This is the outer body of the exhaust muffler in a silenced generator set, between the radiator and the rear wall.

- Engine: 719 cm3 diesel, gas at up to 500 °C and 0.1 bar. The body should enclose at least 5 L.
- Two pipes of 38 enter side by side through one end, their axes 66 apart and level.
- End discs and two inner baffles, all 2 mm steel, are cut to suit the bore, and two saddles of 3 mm steel underneath to suit the outside. All must be joined to the body gas-tight or firmly.
- The axis lies level across the set, 233.5 above the floor. Room round it: radius 80, with 6 mm of that for lagging.
- Along the axis there are at least 500 mm between the pipes' bends and the side wall.
- Condensate and rain collect inside. They leave by a hole of 4 in each baffle and in the end disc away from the pipes, its centre 62 below the axis.
- Quantity 400 a year; no special tooling.

A round body carries pressure without bulging and can be rolled without a tool. It is cut from 1.5 mm S235, rolled, seam welded and coated with heat-resistant paint. The same steel as discs and saddles makes all the joints simple welds.

The outside is 140, so with 6 mm of lagging it reaches a radius of 76 of the 80 allowed. The bore of 137 also takes the pipes: together they span 66 + 38 = 104 mm.

At 420 long, with a 2 mm disc in each end, the body encloses π/4 × 137² × 416 mm, or 6.1 L. That is more than eight times the engine's displacement.

Pressure hardly counts: 0.01 × 68.5 / 1.5 gives less than 0.5 MPa round the shell. The 1.5 mm is there for welding, stiffness and some loss to rust. There are no holes in the shell; both pipes use the end disc. Water leaves by the holes in the baffles and the far disc. Their lower edges lie 64 below the axis and the bottom of the bore 68.5, so up to 4.5 mm of water, about 0.06 L, stays until the exhaust's heat dries it.

CAD program (build123d, mm):

```python
"""Muffler shell, drawn upright: z runs along its axis, from 0 at the end where the pipes enter."""

from build123d import *

ADD = Mode.ADD
T = 1.5
MUFFLER_X = (-150, 270)
MUFFLER_D = 140


def discs(d, *middles):
    return [Face(Wire.make_circle(d / 2, Plane((u, v, 0)))) for u, v in middles or [(0, 0)]]


def prism(axis, span, *faces, mode=ADD):
    """Extrudes a sketch over a span of an axis. The sketch's u and v are y, z for X; x, z for Y; x, y for Z."""
    low, high = sorted(span)
    plane = {"X": Plane.YZ.offset(low), "Y": Plane.XZ.offset(-high), "Z": Plane.XY.offset(low)}[axis]
    with BuildSketch(plane) as sketch:
        add(faces)
    extrude(sketch.sketch, amount=high - low, dir=plane.z_dir, mode=mode)


def ring(axis, span, outside, bore, middle=(0, 0), mode=ADD):
    prism(axis, span, discs(outside, middle)[0] - discs(bore, middle)[0], mode=mode)


with BuildPart() as shell:
    ring("Z", (0, MUFFLER_X[1] - MUFFLER_X[0]), MUFFLER_D, MUFFLER_D - 2 * T)

result = shell.part
```
